- A serving robot stands on four bought swivel castors that are taller than the space under its floor plate. This part holds one of them over a hole in that plate.
- Datum: the plate's upper face, on the swivel axis.
- Castor: top plate 47 × 47 × 2 mm, with four clearance holes for M4 at 35 × 35 mm. Its upper face must lie 33.5 mm above the datum. The castor sweeps a radius of 56 mm.
- Floor plate: steel, 6.35 mm, with a 120 mm round hole. It can be tapped anywhere outside the hole.
- Room: 90 mm to each side of the axis across the robot, 30 mm fore and aft.
- Load: 490 N upward, half the laden robot on one castor.
- Mopped floors.
- 3,200 a year, with no press tool.

The castor has to hang inside the hole and still be held from above, which makes the part a hat: a top, two legs and two feet. Without a press tool, laser-cut steel with four bends does it.

The legs stand 120 mm apart inside, level with the hole's edge, so they clear the castor's sweep by 4 mm. The feet reach 25 mm further, which leaves a flat for each M5 screw head beyond the bend. Four screws, 154 × 26 mm apart, hold them.

I use 4.76 mm sheet, 48 mm wide. Half the load on a lever of 59.5 mm, from foot screw to castor screw, is 14.6 N m. Across the two M4 holes the section is 40 × 4.76² / 6 = 151 mm³, so the stress is 97 MPa against 235. The same thickness holds almost seven turns of M4 thread, so the castor is screwed on from below without nuts. Feet and threads are drilled after bending, so that the bends' scatter doesn't shift them. Powder coating keeps off the mop water.

CAD program (build123d, mm):

```python
"""Castor bridge."""

from math import cos, radians, sin
from build123d import *

CLEAR = {3: 3.4, 4: 4.5, 5: 5.5, 6: 6.6}
LOW = (Align.CENTER, Align.CENTER, Align.MIN)
SIDES = (-1, 1)
BOTTOM_TOP = 45.5
CASTOR_H = 79
CASTOR_PITCH = 35
CASTOR_HOLE = 120  # 4 clear of the swing
BRIDGE_T, BRIDGE_R, BRIDGE_W, BRIDGE_SPAN, BRIDGE_FOOT = 4.76, 6.35, 48, CASTOR_HOLE, 25
BRIDGE_SCREWS = [(x * 77, y * 13) for x in SIDES for y in SIDES]


def fold(edge, flange, width, t, r, angle=90):
    """A bend and the flange after it. edge: amid the sheet's edge, y outward, z to the inside of the bend. Gives the metal, and the flange's own plane."""
    pivot = Axis(edge.from_local_coords((0, 0, r)), edge.x_dir)
    after = edge * Pos(0, r * sin(radians(angle)), r - r * cos(radians(angle))) * Rot(X=angle)
    with BuildPart() as metal:
        with BuildSketch(edge * Rot(X=90)):
            Rectangle(width, t, align=(Align.CENTER, Align.MAX))
        revolve(axis=pivot, revolution_arc=angle)
        extrude(after * flange, -t)
    return metal.part, Plane(after)


def refold(flange, length, t):
    """The far edge of a flange, for a bend the other way."""
    return Plane(flange * Pos(0, length, -t) * Rot(Y=180))


def tab(width, length, corner=3):
    with BuildSketch() as outline:
        Rectangle(width, length, align=(Align.CENTER, Align.MIN))
        if corner:
            fillet(outline.vertices().group_by(Axis.Y)[-1], corner)
    return outline.sketch


def grid(width, length, at=(0, 0)):
    return [(at[0] + x * width / 2, at[1] + y * length / 2) for x in SIDES for y in SIDES]


CASTOR_TAPS = grid(CASTOR_PITCH, CASTOR_PITCH)


def hat(width, span, rise, foot, t, r):
    """A hat of sheet along x: its feet stand on z = 0, its top's underside lies at rise."""
    leg = rise - t - 2 * r
    with BuildPart() as sheet:
        with Locations((0, 0, rise)):
            Box(span - 2 * r, width, t, align=LOW)
        for s in SIDES:
            metal, side = fold(Plane((s * (span / 2 - r), 0, rise), (0, s, 0), (0, 0, -1)), tab(width, leg, 0), width, t, r)
            add(metal)
            add(fold(refold(side, leg, t), tab(width, foot - t - r), width, t, r)[0])
    return sheet.part


with BuildPart() as bridge:
    add(hat(BRIDGE_W, BRIDGE_SPAN, CASTOR_H - BOTTOM_TOP, BRIDGE_FOOT, BRIDGE_T, BRIDGE_R))
    with Locations(*CASTOR_TAPS):  # M4
        Hole(4 / 2)
    with Locations(*BRIDGE_SCREWS):
        Hole(CLEAR[5] / 2)

result = bridge.part
```
